Air at up to 8 bar lifts this piston by 3.3 mm, and its stem carries a steel driver that moves a gripper's jaws. A spring returns it. Heights z are from the gripper's base, piston at rest.

- Cylinder: 8 mm bore from z 4, above a recess 7 mm across with its floor at z 3.2. Air enters by a 3 mm hole in that floor.
- Bought lip seal 8 x 5 x 2, stretched on from below.
- Spring: 6.4 mm inside, 7.6 outside, seated at z 6.9.
- Buffer ring: 6 mm outside, 4.4 bore, seated at z 7.5.
- Stem guide: 4.5 mm bore.
- Driver: underside at z 14.85; M2.5 tang 7 mm long, with a pilot 3 mm across and 1 mm long. It must take blows both ways.
- Thrust 40 N, 4 cycles a second, 5 to 60 °C, greased. Keep the moving mass low.
- 3,000 a year.

Low moving mass and a greased sliding fit point to acetal. I turn it rather than mould it, since a parting line across the seal's seat could leak.

The head is 7.95 mm across. Its seal groove is 5 mm in diameter and 2.3 mm wide, between a 0.8 mm land above and a 6.2 mm collar below, small enough for the seal to stretch over. A slot 1 mm wide and 0.7 mm deep crosses the face. It leads air past the 0.6 mm collar while the piston rests on the floor, and it takes a screwdriver at assembly.

A 6.2 mm hub centres the spring and carries the buffer. The stem is 4.44 mm, 0.06 mm under its guide, so that it still runs when warm. It is bored 3 mm for the driver's pilot and tapped M2.5 below that, with about 4.1 mm of full thread engaged. Thread lock fills the flanks, so the joint takes load both ways.

The part in build123d (millimetres):

```python
"""Piston. Piston with its stem. Thread lock fills the primed thread, and holds the driver's tang both ways"""

from math import radians, tan
from build123d import *

EDGE_BREAK = 0.15
LEAD_IN = 0.3
PORT_L = 3.2
BORE_D = 8
DRILL_POINT = 140
PISTON_D = BORE_D - 0.05
PISTON_Z = PORT_L
PISTON_COLLAR_D = 6.2  # the seal is stretched over it
PISTON_COLLAR_H = 0.6
PISTON_SLOT = (1, 0.7)  # takes a screwdriver, and leads the air under the resting piston
PISTON_LAND = 0.8
SEAL_GROOVE_D = 5  # for a lip seal 8 x 5 x 2
SEAL_GROOVE_W = 2.3
SEAL_GROOVE_Z = PISTON_Z + PISTON_COLLAR_H
PISTON_TOP = SEAL_GROOVE_Z + SEAL_GROOVE_W + PISTON_LAND
HUB_D = 6.2  # centres the spring, on the piston and on the seat
HUB_TOP = PISTON_TOP + 0.6
STEM_GUIDE_D = 4.5  # H7
STEM_D = STEM_GUIDE_D - 0.06  # runs free in the pressed and anodised seat when warm
SPRING_FITTED = 7.8  # 4.5 when open; with its ground ends it is solid at 3.45
SPRING_TOP = PISTON_TOP + SPRING_FITTED
BLADE_Z = SPRING_TOP + 0.15
TANG_D = 2.5  # M2.5
TANG_PITCH = 0.45
TANG_L = 7
TANG_PILOT = (3, 1)  # diameter and length; centres the driver in the stem
TANG_PLAIN = TANG_PILOT[1] + 2 * TANG_PITCH
STEM_PLAIN = TANG_PLAIN + 1.5 * TANG_PITCH
STEM_THREAD_L = TANG_L + 2 * TANG_PITCH
STEM_HOLE_L = STEM_THREAD_L + 3 * TANG_PITCH
ON_BASE = (Align.CENTER, Align.CENTER, Align.MIN)
HANGING = (Align.CENTER, Align.CENTER, Align.MAX)


def half_section(points):
    """A closed profile of (radius, z) points, to be revolved about Z."""
    with BuildSketch(Plane.XZ) as profile:
        with BuildLine():
            Polyline(points, close=True)
        make_face()
    return profile.sketch


def point_length(d):
    """The length of a drill's point."""
    return d / 2 / tan(radians(DRILL_POINT / 2))


def tapped_hole(d, pitch, thread_l, hole_l):
    """The room of a blind tapped hole, down from the origin."""
    core = d - pitch
    with BuildPart() as hole:
        revolve(half_section([(0, 0), (d / 2, 0), (d / 2, -thread_l), (core / 2, -thread_l),
                              (core / 2, -hole_l), (0, -hole_l - point_length(core))]), Axis.Z)
    return hole.part


PISTON_PROFILE = [
    (STEM_D / 2 - EDGE_BREAK, BLADE_Z), (STEM_D / 2, BLADE_Z - LEAD_IN), (STEM_D / 2, HUB_TOP),
    (HUB_D / 2, HUB_TOP), (HUB_D / 2, PISTON_TOP),
    (PISTON_D / 2 - EDGE_BREAK, PISTON_TOP), (PISTON_D / 2, PISTON_TOP - EDGE_BREAK)]
PISTON_FOOT = [
    (PISTON_COLLAR_D / 2 - LEAD_IN, PISTON_Z), (PISTON_COLLAR_D / 2, PISTON_Z + LEAD_IN),
    (PISTON_COLLAR_D / 2, SEAL_GROOVE_Z + SEAL_GROOVE_W / 2), (PISTON_D / 2, SEAL_GROOVE_Z + SEAL_GROOVE_W / 2)]

thread = tapped_hole(TANG_D, TANG_PITCH, STEM_THREAD_L, STEM_HOLE_L)
with BuildPart() as piston:
    revolve(half_section([(0, BLADE_Z), *PISTON_PROFILE, *PISTON_FOOT[::-1], (0, PISTON_Z)]), Axis.Z)
    with BuildSketch(Plane.XY.offset(SEAL_GROOVE_Z)):
        Circle(BORE_D)
        Circle(SEAL_GROOVE_D / 2, mode=Mode.SUBTRACT)
    extrude(amount=SEAL_GROOVE_W, mode=Mode.SUBTRACT)
    with Locations((0, 0, BLADE_Z)):
        add(thread, mode=Mode.SUBTRACT)
        Cylinder(TANG_PILOT[0] / 2, STEM_PLAIN, align=HANGING, mode=Mode.SUBTRACT)
    with Locations((0, 0, PISTON_Z)):
        Box(BORE_D, *PISTON_SLOT, align=ON_BASE, mode=Mode.SUBTRACT)

result = piston.part
```
